An indicator flag in a breaker's front window is moved by a thin link. Please design the pin that joins them.

Take the flag's outer face as datum. The flag is 2 mm sheet with a 6 mm hole; nothing may stand out on its inner side, and the pin must never come loose from it. The link is also 2 mm sheet, has an 8.1 mm hole, and runs from 0.3 to 2.3 mm outside the datum. It turns on the pin through about 30° at each operation and must come off for service without bending anything. A housing wall stands 10 mm from the datum.

The force is a few newtons. One per breaker, 150 a year, indoors.

The pin is fixed in the flag and lets the link turn, so it has two diameters. It is turned and grooved from S235 bar, which welds well to the flag's sheet, and zinc plated.

A spigot 6 mm across and 2 mm long fills the flag's hole and ends flush with its inner side, where it is welded. The shoulder bears on the outer face and sets the pin square.

The journal is 7.94 mm, which gives the link 0.16 mm of play. It is 2.5 mm long for a 2 mm link, so the link stays free once a clip is on. The clip sits in a groove 6 mm in diameter and 0.75 mm wide, and comes off sideways for service.

The pin ends 5.5 mm from the flag's face, 4.5 mm short of the wall.

CAD program (CadQuery, mm):

```python
"""Flag pin. z = 0 is the flag's inner side; its outer face, the datum, lies at z = 2."""

import cadquery as cq

PLAY = 0.06

lead = 0.5

# A stepped shaft along z with chamfered ends
result = (
    cq.Workplane("XY")
    .circle(6 / 2).extrude(2)
    .faces(">Z").workplane().circle((8 - PLAY) / 2).extrude(4.5 - 2)
    .faces(">Z").workplane().circle(6 / 2).extrude(5.25 - 4.5)
    .faces(">Z").workplane().circle((8 - PLAY) / 2).extrude(7.5 - 5.25)
    .faces("<Z or >Z").edges().chamfer(lead)
)
```
